- Keeps fingers and dropped screws out of the waist gears. It stands still while the torso turns above it.
- Datum: top plate's upper face z = 0, waist axis x = y = 0.
- The plate is 8 mm thick, with four M4 threads through it on a 184 mm circle, at 45 degrees to x and y.
- Wheel: 160 mm over its teeth. Its 78 mm hub turns and rises through the guard.
- Pinion on an axis at y = 96. Its motor has a flange 57 mm square and 8 mm high; its end screw reaches z = 40.
- Above, turning screw heads and a cover's edge sweep at z = 46.
- Round it lie fixed lids at z = 37 to 40, with a 174 mm hole and two slots 68 mm wide that reach y = -130 and 130. Both slots must be closed.
- No load but a hand's push.
- Two a year, black.

The height is squeezed from both sides: a screw head ends at 40 and turning parts begin at 46. I make the guard 43.5 mm high with a 2 mm wall, so it clears the screw by 1.5 mm and the sweep by 2.5 mm.

In plan it is a drum of 85 mm radius, 3 mm clear of the teeth, with a nose 64 mm wide over the pinion. Inside, the nose measures 60 mm, which just takes the 57 mm motor flange. A second, empty nose on the opposite side fills the other slot. All round, 2 mm remains to the lids, but only 1.2 mm at the four inside corners, where the noses meet the drum. The hub passes through an 81 mm hole with 1.5 mm of room.

This thin hood with two noses would need a mould or much milling, so it is printed from nylon powder and dyed. Four lugs, 4 mm thick, take M4 screws into the plate.

The model, in OpenSCAD:

```openscad
// Gear guard. It stands on the top plate, over the waist's wheel and pinion; its second nose closes the front lids.

$fn = 192;

CLEAR_M4 = 4.5;
COVER_WALL = 2;
WAIST_MODULE = 2;
WAIST_TEETH = 78;
PINION_TEETH = 18;
WAIST_HUB = 78;
GUARD_R = 85;
GUARD_H = 43.5;
GUARD_NOSE = 32;
GUARD_SCREW_PCD = 184;
GUARD_LUG = 4;
PINION_Y = WAIST_MODULE * (WAIST_TEETH + PINION_TEETH) / 2;
eps = 0.01;

module at_screws() {
    for (angle = [45 : 90 : 315])
        rotate(angle) translate([GUARD_SCREW_PCD / 2, 0]) children();
}

module rounded_rectangle(size, radius) {
    offset(r = radius) offset(delta = -radius) square(size, center = true);
}

// A disc round a joint with an arm on it; where they meet, the inside corners are round.
module lobe(radius, size, corner, blend = 6) {
    offset(r = -blend) offset(delta = blend) union() {
        circle(radius);
        rounded_rectangle(size, corner);
    }
}

module guard_profile(wall) {
    half = GUARD_NOSE - wall;
    lobe(GUARD_R - wall, [2 * half, 2 * (PINION_Y + half)], 6 - wall);
}

module lug() {
    hull() {
        circle(d = 14);
        translate([-10, 0]) circle(d = 14);
    }
}

difference() {
    union() {
        linear_extrude(GUARD_LUG) at_screws() lug();
        linear_extrude(GUARD_H) guard_profile(0);
    }
    translate([0, 0, -eps])
        linear_extrude(GUARD_H - COVER_WALL + eps) guard_profile(COVER_WALL);
    translate([0, 0, GUARD_H - COVER_WALL - eps])
        cylinder(d = WAIST_HUB + 3, h = COVER_WALL + 2 * eps);
    at_screws()
        translate([0, 0, -eps]) cylinder(d = CLEAR_M4, h = GUARD_LUG + 2 * eps);
}
```
